Twenty-three balls of 5.556 mm on a 53.28 mm circle need to be kept apart in an oval, greased bearing whose inner ring turns at 3,500 rpm. From the plane of the ball centres, a 54 mm flange that turns with the inner ring lies 4.67 mm below, and the top is open; the inner ring is 48.6 mm across its lands and the outer ring's bore is 57.9 mm, both moving in and out by about 0.36 mm as the oval turns. On the oval each ball runs up to 0.18 mm ahead of its even place and as much behind; the piece is fitted from below once the balls are in, and 5,000 are wanted yearly.

Fitting from below, after the balls, calls for a crown: a closed back under them and a horn between each two. Glass-filled PA6 is light, slides in grease and moulds in one shot, with 1° of draft on the walls.

The pockets are 6.1 mm wide, so each ball has 0.27 mm of play either way against the 0.18 mm it wanders. A close pocket would make the balls push the cage on every turn. The horns are about 1.15 mm thick at the ball circle and rise 1.1 mm past the ball centres. The pockets stay open at the top, so nothing has to snap.

The back reaches 4.3 mm down, which leaves 1.25 mm under each ball and 0.37 mm above the flange that keeps the cage in. At 2.4 mm in radial thickness, it clears both rings at the oval's tightest places.

The model, in build123d:

```python
"""Ball cage. Crown cage: its back lies between the balls and the cam's flange, and a horn stands between each two balls."""

import math
from build123d import *

WAVE_BORE = 45.212
WAVE_D = 61.341
BALLS = 23
BALL_CIRCLE = (WAVE_BORE + WAVE_D) / 2
CAGE_T, CAGE_BACK, CAGE_HORN, DRAFT = 2.4, 4.3, 1.1, 1
POCKET_D = 6.1  # on the oval, each ball runs 0.18 ahead of its place and 0.18 behind it
FOOT = (Align.CENTER, Align.CENTER, Align.MIN)

inside, outside = (BALL_CIRCLE - CAGE_T) / 2, (BALL_CIRCLE + CAGE_T) / 2
lean = (CAGE_BACK + CAGE_HORN) * math.tan(math.radians(DRAFT))
with BuildPart() as part:
    with BuildSketch(Plane.XZ):
        Polygon((inside, -CAGE_BACK), (outside, -CAGE_BACK), (outside - lean, CAGE_HORN), (inside + lean, CAGE_HORN), align=None)
    revolve(axis=Axis.Z)
    with PolarLocations(BALL_CIRCLE / 2, BALLS):
        Cylinder(POCKET_D / 2, 2 * CAGE_T, rotation=(0, 90, 0), mode=Mode.SUBTRACT)
        Box(2 * CAGE_T, POCKET_D, CAGE_HORN, align=FOOT, mode=Mode.SUBTRACT)

result = part.part
```
